- Turns on a fixed 1.47 mm pin and passes motion up a servo's gear stack, at about 490 rpm.
- Datum: underside of its large wheel, on the axis, z up.
- The pin rises from a fixed post that this gear must surround: 6.4 mm across to z 1.2, then 3.2 mm to z 3.0. A fixed face limits the top at z 9.7.
- Input, 9.0 mm away: nylon pinion, 10 teeth, module 0.3, shift +0.4, z -0.4 to 2.0; 5 N. Its own wheel turns just below z -0.4.
- Output, 9.0 mm away on the same side: glass-filled nylon wheel, 35 teeth, module 0.4, shift -0.4, thinned 0.04 mm, z 7.0–9.6; 17 N at stall.
- Between them, on that same axis, a pinion 7.2 mm across turns from z 2.1 to 7.0.
- 20° teeth, greased. Yearly need 100,000.

Input and output lie far apart in height, with a post in the way, so the gear becomes a hollow drum. Both mates are nylon; acetal makes an unlike pair, and one moulding joins wheel, drum and pinion.

- The centres call for 50 teeth at module 0.3 below and 10 at module 0.4 above.
- The drum is 9.4 mm outside and 7.2 mm inside. It clears the post by 0.4 mm and the neighbouring pinion by 0.7 mm.
- The drum alone would leave the gear guided only near its top. A 3.4 mm hub runs down inside to z 3.1, which makes the bore 6.5 mm long. With 0.03 mm of play the gear tilts by at most 0.03 / 6.5, or 0.26°.
- The hub's end rides on the post as a thrust face.
- The bore is reamed to 1.5 mm. Three 0.3 mm dimples under the wheel keep the gate stubs clear of what lies below.

The model, in FreeCAD:

```python
"""Second gear."""

import math

import FreeCAD as App
import Part
from FreeCAD import Vector

RIB_DRAFT = 1.0


class Stage:
    def __init__(self, module, pinion, wheel, shift, face, pinion_thinning, wheel_thinning):
        self.module = module
        self.pinion = pinion
        self.wheel = wheel
        self.shift = shift  # added to the pinion, taken from the wheel
        self.face = face
        self.pinion_thinning = pinion_thinning  # backlash, in modules
        self.wheel_thinning = wheel_thinning


STAGE_2 = Stage(0.3, 10, 50, 0.4, 1.7, 0, 0.15)  # first to second gear
STAGE_3 = Stage(0.4, 10, 35, 0.4, 2.6, 0, 0.1)  # second to third gear
STAGE_4 = Stage(0.5, 12, 33, 0.2, 4.5, 0.18, -0.1)  # third gear to the servo's output gear; only the face width is used here, to set heights
PRESSURE_ANGLE = 20
END_FLOAT = 0.1
FACE_GAP = 0.4
GATE_R, DIMPLE_D, DIMPLE_DEPTH, GATES = 5.0, 1.6, 0.3, 3  # the gates' stubs lie sunk, clear of what passes under the wheel
GEARS_TOP = 33.0
THIRD_Z = GEARS_TOP - STAGE_3.face - FACE_GAP - STAGE_4.face  # undersides of the teeth
SECOND_Z = THIRD_Z - FACE_GAP - STAGE_2.face
DRUM_D, DRUM_BORE, DRUM_H, DRUM_ROOF, DRUM_HUB_D = 9.4, 7.2, 6.2, 1.1, 3.4
GEAR_BORE = 1.5
PIN_BEVEL = 0.15
INNER_R = 0.5
ROOT_R = 0.3
POST_TOP = 26.4


def drafted(d, height):
    """Diameter d after narrowing by the draft over a height."""
    return d - 2 * height * math.tan(math.radians(RIB_DRAFT))


def circles(part, z, d):
    """The part's round edges of diameter d at height z."""
    return [
        e for e in part.Edges
        if isinstance(e.Curve, Part.Circle)
        and abs(e.Curve.Center.z - z) < 1e-4
        and abs(2 * e.Curve.Radius - d) < 0.02
    ]


def gate_dimples():
    """Hollows in a wheel's underside, one round each gate."""
    return [
        Part.makeCone(DIMPLE_D / 2, DIMPLE_D / 2 - DIMPLE_DEPTH, DIMPLE_DEPTH, polar(GATE_R, 2 * math.pi * k / GATES))
        for k in range(GATES)
    ]


def polar(r, angle):
    return Vector(r * math.cos(angle), r * math.sin(angle), 0)


def gear_outline(module, teeth, shift, thinning):
    """Involute teeth with fully rounded roots. A tooth points along +x."""
    alpha, pitch = math.radians(PRESSURE_ANGLE), 2 * math.pi / teeth
    base = module * teeth / 2 * math.cos(alpha)
    tip = module * (teeth / 2 + 1 + shift)
    root = module * (teeth / 2 - 1.25 + shift)
    foot = max(base, root + 0.3 * module)
    radii = [foot + (tip - foot) * f for f in (0, 0.15, 0.4, 0.7, 1)]

    def half_angle(r):
        roll = math.acos(base / r)
        return (math.pi / 2 + 2 * shift * math.tan(alpha) - thinning) / teeth + math.tan(alpha) - alpha - math.tan(roll) + roll

    def spline(points):
        curve = Part.BSplineCurve()
        curve.interpolate(points)
        return curve.toShape()

    edges = []
    for k in range(teeth):
        middle = k * pitch
        rising = [polar(r, middle - half_angle(r)) for r in radii]
        falling = [polar(r, middle + half_angle(r)) for r in reversed(radii)]
        edges.append(spline(rising))
        edges.append(Part.Arc(rising[-1], polar(tip, middle), falling[0]).toShape())
        edges.append(spline(falling))
        edges.append(Part.Arc(falling[-1], polar(root, middle + pitch / 2), polar(foot, middle + pitch - half_angle(foot))).toShape())
    return Part.Face(Part.Wire(edges))


def pinion_outline(stage):
    return gear_outline(stage.module, stage.pinion, stage.shift, stage.pinion_thinning)


def wheel_outline(stage):
    return gear_outline(stage.module, stage.wheel, -stage.shift, stage.wheel_thinning)


hub_z = POST_TOP + END_FLOAT - SECOND_Z
height = GEARS_TOP - SECOND_Z
roof_z = DRUM_H - DRUM_ROOF

gear = wheel_outline(STAGE_2).extrude(Vector(0, 0, STAGE_2.face))
drum_top_d = drafted(DRUM_D, DRUM_H - STAGE_2.face)
gear = gear.fuse(Part.makeCone(DRUM_D / 2, drum_top_d / 2, DRUM_H - STAGE_2.face, Vector(0, 0, STAGE_2.face)))
gear = gear.makeFillet(INNER_R, circles(gear, DRUM_H, drum_top_d) + circles(gear, STAGE_2.face, DRUM_D))

pinion = pinion_outline(STAGE_3).extrude(Vector(0, 0, height - DRUM_H))
gear = gear.fuse(pinion.translated(Vector(0, 0, DRUM_H)))

# the drum is hollow and stands over the post
hollow_top_d = drafted(DRUM_BORE, roof_z)
gear = gear.cut(Part.makeCone(DRUM_BORE / 2, hollow_top_d / 2, roof_z))

# the hub carries the bore down toward the wheel
gear = gear.fuse(Part.makeCylinder(DRUM_HUB_D / 2, roof_z - hub_z, Vector(0, 0, hub_z)))
gear = gear.makeFillet(ROOT_R, circles(gear, roof_z, hollow_top_d) + circles(gear, roof_z, DRUM_HUB_D))

gear = gear.cut(Part.makeCylinder(GEAR_BORE / 2, height))
gear = gear.makeChamfer(PIN_BEVEL, circles(gear, hub_z, GEAR_BORE))
gear = gear.cut(gate_dimples())

result = gear
Part.show(result)
```
